A hydraulic strut steadies the tilting head of a glazing machine, and its lower eye is held between a pair of these lugs. Take the eye's pin, 12 mm thick, as datum. A flat steel table lies 24 mm below it and ends 23 mm behind it. A steel rib stands on the table with its rear face 22 mm ahead of the pin and its top 11 mm above the pin. The eye is 24 mm across and 13.5 mm wide, and the strut rises almost straight up from it, rocking a few degrees. It pulls with 11.6 kN at most, shared by the two lugs. Eighty lugs are wanted a year.

Each lug sees 5.8 kN, straight up. In 8 mm S355 the pin bears on its hole with 5,800 / (12 x 8) = 60 MPa. The 12 mm of metal above the hole shears at about 30 MPa, and the 28 mm left beside it pulls at 26 MPa. The plate is lightly loaded, so what matters is how the force gets into the table.

The lug therefore has two straight edges at right angles: a 40 mm foot on the table and a 35 mm front edge against the rib. Welded along both, it hands the pull to the rib and doesn't bend the table alone. The 12.1 mm hole lets the pin slide in by hand. The free corners are rounded. Laser cutting gives the whole outline and an 11 mm pilot hole. In 8 mm plate a laser's hole can taper or miss its size by 0.1 mm, which is all the play the pin has, so the hole is then drilled out to 12.1 mm. The two lugs are welded on with a 12 mm pin through both, which keeps their holes in line.

The part in CadQuery (millimetres):

```python
"""Check lug, drawn lying flat: the pin's axis is z, x points ahead to the rib and y points up."""

import cadquery as cq

PLATE = 10  # the table's thickness; TABLE_Z is its underside
TABLE_Z = 166
JACK_Y = -95
JACK_Z0 = 200
CHECK_PIN = 12
CHECK_LUG_T = 8
CHECK_HOLE = CHECK_PIN + 0.1
TABLE_RIB_Y, TABLE_RIB_H = -73, 35

foot, rib = TABLE_Z + PLATE - JACK_Z0, TABLE_RIB_Y - JACK_Y
lug = (
    cq.Workplane("XY")
    .polyline([(-18, foot), (rib, foot), (rib, foot + TABLE_RIB_H), (8, 18), (-18, 18)])
    .close()
    .extrude(CHECK_LUG_T)
    .edges(cq.selectors.NearestToPointSelector((8, 18, CHECK_LUG_T / 2)))
    .fillet(12)
    .edges(cq.selectors.NearestToPointSelector((-18, 18, CHECK_LUG_T / 2)))
    .fillet(14)
    .faces(">Z")
    .workplane(origin=(0, 0, 0))
    .hole(CHECK_HOLE)
)

result = lug
```
